Design the top of a control box, whose walls are 1.2 mm stainless 304, on a cleanroom cart. It closes the box and carries the controls. Positions are depth from the back edge, then distance from the middle, hinge side negative.

- The walls' outline is 542 wide to depth 78, then 630 wide to 123. Their outside bend radius is 2.4.
- At the front the side walls end in lips 15 wide. Between them the top must continue the door's sealing face, for a gasket lying 3 to 12 below the upper edge.
- Stop button, 16 neck, pressed with 20 N: 100, -293.
- Mains gland, 16: 100, -130.
- Lit button, 22, with a nut 27 across flats below: 100, 110.
- Gas valve, 12: 100, 210.
- Gas inlet, 14: 90, 262.
- Two brackets hold the box by M4 screws from above: 38 and 58, at 256 either side.
- Wiped with alcohol; 300 a year.

This sheet is a lid, a control panel and one side of the door's sealing frame. I cut it by laser from the same 1.2 mm stainless 304 as the walls, so it can be welded to them and polished over. It needs one bend.

The outline follows the walls, with its six outer corners rounded to their 2.4 bend radius. The front edge folds down 15, which gives the gasket's band from 3 to 12 a flat face. The fold is 599.4 long between side lips 600 apart, so 0.3 stays open at each end for the weld.

Beside the fold the sheet runs on to depth 123, over the side lips, to close the front corners. If it stopped where the bend starts, at 120.6, it would miss the lips' inner face at 121.8 and leave a slot 1.2 wide and 14 long into the box at each corner, where alcohol could run in. A 0.3 slit parts the sheet from each end of the fold, so that the fold can bend, and is welded shut with the seam below it.

The stop button takes the hardest push, 20 N. Its axis lies 22 from the side wall, 22 from the step and 23 from the front fold, so the thin sheet is backed on three sides there. The lit button's nut reaches 15.6 from its axis and clears the fold by 6.

Holes are 0.2 to 0.3 over the necks. The four bracket holes are 5.4, for pressed-in M4 nuts, since 1.2 mm is too thin for a useful M4 thread.

CAD program (FreeCAD, mm):

```python
"""Box top. x runs forward from the cart's middle, and the box's back edge is x = 222; z = 0 is the top's outer face."""

import FreeCAD as App
import Part
from FreeCAD import Vector

PROFILE = 40
CART_W, CART_D = 600, 630
TOP_BAR_L = CART_D - 2 * PROFILE
BOX_T = 1.2
BOX_BACK, BOX_STEP, BOX_FRONT = 222, CART_W / 2, 345
BOX_NECK, BOX_HALF = 271, CART_D / 2  # half widths, behind the step and in front of it
BOX_LIP = 15
TOP_BRACKET_X = 270
TOP_SCREW_PITCH = 20
TOP_SCREW_IN = 19
ROW_X, STOP_Y, LAMP_Y, VALVE_Y = 322, -293, 110, 210  # the controls on the top
INLET = (312, 262)
STOP_HOLE = 16.2  # IEC 60947-5-1
MAINS_GLAND = (ROW_X, -130)
SIDES = (-1, 1)


def pair(x, y):
    """A place on the near side and its twin on the far side."""
    return [(x, -y), (x, y)]


TOP_SCREWS = [p for s in SIDES for p in pair(TOP_BRACKET_X + s * TOP_SCREW_PITCH / 2, TOP_BAR_L / 2 - TOP_SCREW_IN)]


def box_plan():
    """Outer face of the shell on the far side, from its lip to the back."""
    return [(BOX_FRONT, BOX_HALF - BOX_LIP), (BOX_FRONT, BOX_HALF), (BOX_STEP, BOX_HALF), (BOX_STEP, BOX_NECK), (BOX_BACK, BOX_NECK)]


def both_sides(path):
    return path + [(x, -y) for x, y in path[::-1]]


def prism(points, direction):
    """Straight solid on a closed outline."""
    return Part.Face(Part.makePolygon(points + points[:1])).extrude(direction)


def box_end(way):
    """Top or floor: its outer face is z = 0, and the sheet and its front lip lie toward way, -1 or 1."""
    tangent = BOX_FRONT - 2 * BOX_T
    plan = both_sides([(tangent, BOX_HALF - BOX_LIP), *box_plan()])  # beside the fold it runs on over the side lips
    sheet = prism([Vector(x, y, 0) for x, y in plan], Vector(0, 0, way * BOX_T))
    corners = []
    for e in sheet.Edges:
        c = e.CenterOfMass
        upright = e.BoundBox.ZLength > BOX_T / 2
        if upright and (c.x < BOX_STEP - 1 or abs(c.y) > BOX_HALF - 1):
            corners.append(e)
    sheet = sheet.makeFillet(2 * BOX_T, corners)

    half = BOX_HALF - BOX_LIP - 0.3
    inside = BOX_FRONT - BOX_T
    section = [
        (BOX_STEP + 10, 0),
        (BOX_FRONT, 0),
        (BOX_FRONT, way * BOX_LIP),
        (inside, way * BOX_LIP),
        (inside, way * BOX_T),
        (BOX_STEP + 10, way * BOX_T),
    ]
    lip = prism([Vector(x, -half, z) for x, z in section], Vector(0, 2 * half, 0))
    # bent with an inside radius of one thickness
    for x, z, r in ((inside, way * BOX_T, BOX_T), (BOX_FRONT, 0, 2 * BOX_T)):
        bend = [e for e in lip.Edges if abs(e.CenterOfMass.x - x) < 0.01 and abs(e.CenterOfMass.z - z) < 0.01]
        lip = lip.makeFillet(r, bend)
    return sheet.fuse(lip).removeSplitter()


holes = []
for places, d in (([(ROW_X, STOP_Y), MAINS_GLAND], STOP_HOLE), ([(ROW_X, LAMP_Y)], 22.3), ([(ROW_X, VALVE_Y)], 12.2), ([INLET], 14.2), (TOP_SCREWS, 5.4)):
    for x, y in places:
        holes.append(Part.makeCylinder(d / 2, 3 * BOX_T, Vector(x, y, -2 * BOX_T)))

result = box_end(-1).cut(holes)
Part.show(result)
```
